A control box of 22 kg hangs on the flat side of a welded, painted mild-steel column, with its back 35 mm from the column's face. Two of these parts hold its upper edge, 85 mm to either side of the column's centreline; two other brackets hold it 414 mm lower. Each takes one M8 screw that comes from inside the box, square to the column and 18 mm below the roof, and the box's centre of mass lies about 150 mm in front of its back. The machine stands in a welding shop, and 120 are needed a year.

The load is small: 216 N x 0.15 m / 0.414 m is 78 N of pull at the upper edge, or 39 N for each part. What matters is a firm thread at the right distance from a column that can be welded to. I laser-cut it from 15 mm S235, weld it on and paint it with the column.

A heel 35 mm long and 46 mm high fills the space between column and box. The M8 hole enters its front edge, 20 mm deep to the end of the thread, so it stays blind and away from the weld. The 15 mm plate leaves 3.5 mm beside the thread on each side. The hole is tapped after welding, from one template with the lower brackets, so that weld pull doesn't shift the pattern.

The part ends at the heel's front edge, 35 mm from the column. A finger that ran on over the roof, to 140 mm from the column, would carry no load and would block the tapping after welding: it would reach 105 mm past the hole's mouth, only 19 mm above the hole's axis, and neither a 13 mm drill chuck, some 43 mm across, nor the arms of a tap wrench could turn under it.

The part in build123d (millimetres):

```python
"""Box arm. x runs out from the column's face, y up from 1 mm above the box's roof, and z through the plate."""

import math
from typing import NamedTuple
from build123d import *

X, Y, Z = Vector(1, 0, 0), Vector(0, 1, 0), Vector(0, 0, 1)
STANDING = (Align.CENTER, Align.CENTER, Align.MIN)
CUT = Mode.SUBTRACT
PITCH = {4: 0.7, 5: 0.8, 6: 1, 8: 1.25, 10: 1.5, 12: 1.75}
TAP_DRILL = {4: 3.3, 5: 4.2, 6: 5, 8: 6.8, 10: 8.5, 12: 10.2}
CLEAR = {4: 4.5, 5: 5.5, 6: 6.6, 8: 9, 10: 11, 12: 14}
COUNTERBORE = {4: (8, 4.5), 6: (11, 6.5), 8: (15.5, 5), 10: (18, 6)}
DRILL_POINT = 140
COLUMN_W = 200
FACE = COLUMN_W / 2
BOX_X = 135
ARM_H = 16
ARM_T = 15
ARM_HEEL = 30
ARM_SCREW = 19


def at(origin, up=Z, along=None):
    """A place: the piece's z goes to up, and its x to along."""
    return Plane(origin=origin, x_dir=along or (Y if abs(up.X) > 0.5 else X), z_dir=up).location


class Holes(NamedTuple):
    """Like holes: their mouths, the way in, size and depth. kind: plain, stopped (plain and blind), reamed, tapped (through), blind (tapped) or sunk (counterbored)."""
    spots: list
    way: Vector
    d: float
    depth: float
    kind: str = "plain"
    sink: tuple = ()

    @property
    def counterbore(self):
        return self.sink or COUNTERBORE[self.d]

    @property
    def drilled(self):
        return self.depth + 3 * PITCH[self.d] if self.kind == "blind" else self.depth


def rod(d, length, spots=((0, 0, 0),), way=Z, mode=Mode.ADD):
    with Locations([at(spot, way) for spot in spots]):
        Cylinder(d / 2, length, align=STANDING, mode=mode)


def drill(*groups):
    """Cuts groups of holes in the part that is being built."""
    for holes in groups:
        rod(CLEAR[holes.d] if holes.kind == "sunk" else holes.d, holes.depth, holes.spots, holes.way, CUT)
        if holes.kind == "sunk":
            rod(*holes.counterbore, holes.spots, holes.way, CUT)
        if holes.kind in ("blind", "stopped"):
            core = TAP_DRILL[holes.d] if holes.kind == "blind" else holes.d
            rod(core, holes.drilled, holes.spots, holes.way, CUT)
            with Locations([at(Vector(spot) + holes.way * holes.drilled, holes.way) for spot in holes.spots]):
                Cone(core / 2, 0, core / 2 / math.tan(math.radians(DRILL_POINT / 2)), align=STANDING, mode=CUT)


def outline(points, plane=Plane.XY):
    """A sketch of straight sides that faces the way its plane does."""
    turn = sum(a[0] * b[1] - b[0] * a[1] for a, b in zip(points, [*points[1:], points[0]]))
    with BuildSketch(plane) as sketch:
        Polygon(*(points if turn > 0 else points[::-1]), align=None)
    return sketch.sketch


ARM_TAP = Holes([(BOX_X - FACE, -ARM_SCREW, ARM_T / 2)], -X, 8, 20, "blind")

heel = BOX_X - FACE
with BuildPart() as part:
    # nothing reaches past the hole's mouth: it is drilled and tapped after welding
    extrude(outline([(0, -ARM_HEEL), (heel, -ARM_HEEL), (heel, ARM_H), (0, ARM_H)]), ARM_T)
    drill(ARM_TAP)

result = part.part
```
